Between a welding robot's shoulder barrel and its upper arm there is a gap of 3 mm, and cables move just inside it. Please close it against spatter and grinding dust.

Both faces are flat, machined and square to the shoulder axis. The barrel's rim runs from 176 to about 190 mm diameter. The arm's face opposite runs from 170 to about 182 mm. Inside, the reducer's flange is 159 mm across and turns with the arm.

The arm swings from -90° to +155° at up to 190°/s. The seal carries no load and must not brake the joint noticeably. We build 300 robots a year, one seal in each.

Barrel and arm overlap only between 176 and 182 mm, a band 3 mm wide, so a narrow seal would be easy to miss. The ring therefore runs from 171 to 188 mm and laps most of both faces. Its bore still clears the reducer's flange by 6 mm.

Wool felt suits a slow joint: at 90 mm radius the face passes at 3.3 rad/s x 0.09 m = 0.3 m/s. Greased, it holds dust and needs no exact surface. At 3.5 mm free thickness it is squeezed by 0.5 mm in the gap, enough to stay in touch with little drag.

It is laser-cut from sheet, which needs no tool, and has no holes: it is glued to the barrel's rim.

The part in build123d (millimetres):

```python
"""Shoulder dust ring. Greased felt between the barrel's faced rim and the upper arm, drawn at its free thickness."""

import math
from typing import NamedTuple
from build123d import *

class Ring(NamedTuple):
    """A circle of screws."""
    pcd: float
    count: int
    size: int
    start: float = 0

    def at(self, u=0, v=0):
        return [polar(self.pcd / 2, self.start + k * 360 / self.count, u, v) for k in range(self.count)]


class Servo(NamedTuple):
    """200 V AC servo with a 24 V spring brake and a 17-bit absolute encoder."""
    watts: int
    torque: float  # N m without end; three times that for seconds
    top_rpm: int
    amps: float
    square: float
    pilot: float
    screws: Ring
    flange: float
    stator: float
    brake: float
    encoder: float
    shaft_d: float
    shaft: float
    plug: str
    grams: int


class Cycloid(NamedTuple):
    """Cycloidal reducer with its angular-contact pair; heights count from the carrier's face."""
    rated: int
    ratio: float
    carrier_d: float
    body_d: float
    flange_d: float
    flange: tuple
    length: float
    bore: float
    carrier_screws: Ring
    case_screws: Ring
    grams: int


J2_SERVO = Servo(1000, 4.77, 4000, 5.6, 110, 95, Ring(130, 4, 8, 45), 14, 68, 32, 28, 19, 40, "Mini-Fit 2x3", 6500)
J2_GEAR = Cycloid(412, 121, 100, 136, 159, (5, 33), 62, 26, Ring(76, 8, 10, 22.5), Ring(147, 12, 6, 15), 6500)


class Buffer(NamedTuple):
    """A urethane cylinder on a steel disc with a stud; it is only ever squeezed along its axis."""
    d: float
    high: float
    stud: int
    stud_length: float
    shore: int


class Stop(NamedTuple):
    """At this angle of the joint, a flat on the upper arm's flank meets a buffer on a cast lug."""
    angle: float
    flat: tuple  # x and z on the arm
    faces: float  # from +x toward +z


SHOULDER_BUFFER = Buffer(50, 25, 10, 16, 90)


class Barrel(NamedTuple):
    """Motor and reducer sit on the two ends of an inner tube; the harness rolls in the ring round that tube."""
    servo: Servo
    gear: Cycloid
    d: float
    face: float
    cap_d: float
    cap_square: float
    cap_end_d: float
    hub_d: float
    ring: tuple
    bore: float
    screw_r: float
    screw: int
    lead_r: float
    loop_r: float
    fixed_tie: float
    moving_tie: float
    hub_room: float
    hatch: float  # the angle of the hand hole, which the loop's bow never passes
    hatch_r: float
    mark: float
    buffer: Buffer
    stops: tuple


J2 = Barrel(J2_SERVO, J2_GEAR, 194, 92, 174, 137, 108, 184, (113, 176), 100, 76, 6, 68, 72, 45, -30, 170, 20, 95, 20,
            SHOULDER_BUFFER, (Stop(-91, (-114, 165), 181), Stop(156, (52, 148), 13)))
FELT_T = 3.5


def top(z=0):
    return Plane((0, 0, z), (1, 0, 0), (0, 0, 1))


CENTRE = ((0, 0),)


def spots(plane, points):
    """Points are (x, y), (x, z) or (y, z), from whichever side the plane is seen."""
    way = math.copysign(1, sum(plane.y_dir))
    return [(u, way * v) for u, v in points]


def polar(radius, angle, u=0, v=0):
    return u + radius * math.cos(math.radians(angle)), v + radius * math.sin(math.radians(angle))


def boss(plane, d, height, at=CENTRE, mode=Mode.ADD):
    with BuildSketch(plane) as sketch:
        with Locations(*spots(plane, at)):
            Circle(d / 2)
    extrude(sketch.sketch, height, dir=plane.z_dir, mode=mode)


def sink(plane, d, depth, at=CENTRE):
    boss(plane, d, -depth, at, Mode.SUBTRACT)


j = J2

with BuildPart() as ring:
    boss(top(), j.d - 6, FELT_T)
    sink(top(FELT_T), j.hub_room + 1, FELT_T)

result = ring.part
```
